Design the floor that carries three circuit units inside the nose cover of a mobile robot. Take the middle of the chassis wall behind it as datum. The cover is 302 mm wide inside, its front inner face is 57 mm ahead of the wall, and its front corners have a 19 mm inner radius. It offers bosses for 2.9 mm screws at 141 mm either side, 13 mm ahead, and at 13 mm either side, 51 mm ahead.

A USB hub screws on with M3 at 20 mm either side, 12.5 mm ahead. A controller has M3 holes at (-77, 54.1), (-75.7, 5.9), (-127.8, 38.9) and (-127.8, 10.9), across and ahead. A voltage converter, centred at (76, 30) with holes 58 by 30 mm apart, sheds about 8 W. Both boards need 6 mm of air beneath. Together the units weigh some 125 g. Ten a year.

A flat floor with many holes is a laser job, and 2 mm 5052 is thick enough to hold pressed-in M3 standoffs. They sit flush with the underside, so they must be 8 mm long: 2 mm lie in the sheet, and 6 mm standoffs would leave only 4 mm of air. That gives the boards their 6 mm without loose nuts under a plate that closes the cover.

The outline follows the cover with 0.4 mm all round: 301.2 by 56.2 mm, front corners 18.6 mm. Bosses and hub get 3.4 mm clearance holes, the standoffs 4.2 mm holes. The converter has four standoffs and the controller three. Its fourth hole would lie 2.5 mm from the plate's front edge, and a 4.2 mm hole there would leave 0.4 mm of metal. Under the converter, four slots of 42 by 4 mm let cool air in from below.

The model, in build123d:

```python
"""Front plate. The chassis wall is at y = 0 and ahead is -y; +x is to the right as seen from in front, and the underside is at z = 0."""

from functools import cache
from build123d import *

Z = Vector(0, 0, 1)
SIDES = (1, -1)  # right, left
CUT = Mode.SUBTRACT
SHEET = 2
WALL = 3
CLEAR = {3: 3.4, 4: 4.5, 5: 5.5, 6: 6.6}
CLINCH_HOLE = {3: 4.2, 4: 5.4, 5: 6.4}
FRONT_X = 154
FRONT_L = 60
FRONT_R = 22
FRONT_BOSSES = [(s * x, y) for s in SIDES for x, y in ((141, -13), (13, -51))]
USB_Y = -12.5
USB_HOLES = (-20, 20)
UNO_AT, UNO_HOLES = (-96, -30), [(19, -24.1), (20.3, 24.1), (-31.8, -8.9), (-31.8, 19.1)]  # Arduino Uno R3 pattern
BOOST_AT, BOOST_HOLES = (76, -30), [(a, b) for a in (-29, 29) for b in (-15, 15)]


def at(point, z=Z, x=None):
    return Location(Plane(origin=Vector(point), z_dir=z, x_dir=x))


def boss(points, way, d, length, mode=Mode.ADD):
    with Locations(*[at(p, way) for p in points]):
        Cylinder(d / 2, length, align=(Align.CENTER, Align.CENTER, Align.MIN), mode=mode)


def bore(points, way, d, length):
    boss(points, way, d, length, CUT)


def on(points, z):
    return [(x, y, z) for x, y in points]


def end_plan(half, near, far, radius, z):
    """Plan of the plate, with its two far corners round."""
    with BuildSketch(Plane.XY.offset(z)) as plan:
        with Locations((0, (near + far) / 2)):
            Rectangle(2 * half, abs(far - near))
        fillet([v for v in plan.vertices() if abs(v.Y - far) < 0.01], radius)
    return plan.sketch


def front_standoffs():
    return [(cx + a, cy + b) for (cx, cy), holes in ((UNO_AT, UNO_HOLES[1:]), (BOOST_AT, BOOST_HOLES)) for a, b in holes]


@cache
def make_front_plate():
    gap = WALL + 0.4
    with BuildPart() as part:
        extrude(end_plan(FRONT_X - gap, WALL - gap, gap - FRONT_L, FRONT_R - gap, 0), SHEET)
        bore(on(FRONT_BOSSES + [(x, USB_Y) for x in USB_HOLES], 0), Z, CLEAR[3], SHEET)
        bore(on(front_standoffs(), 0), Z, CLINCH_HOLE[3], SHEET)
        with BuildSketch(), Locations(BOOST_AT), GridLocations(0, 9, 1, 4):  # vents under the converter
            SlotOverall(42, 4)
        extrude(amount=SHEET, mode=CUT)
    return part.part


result = make_front_plate()
```
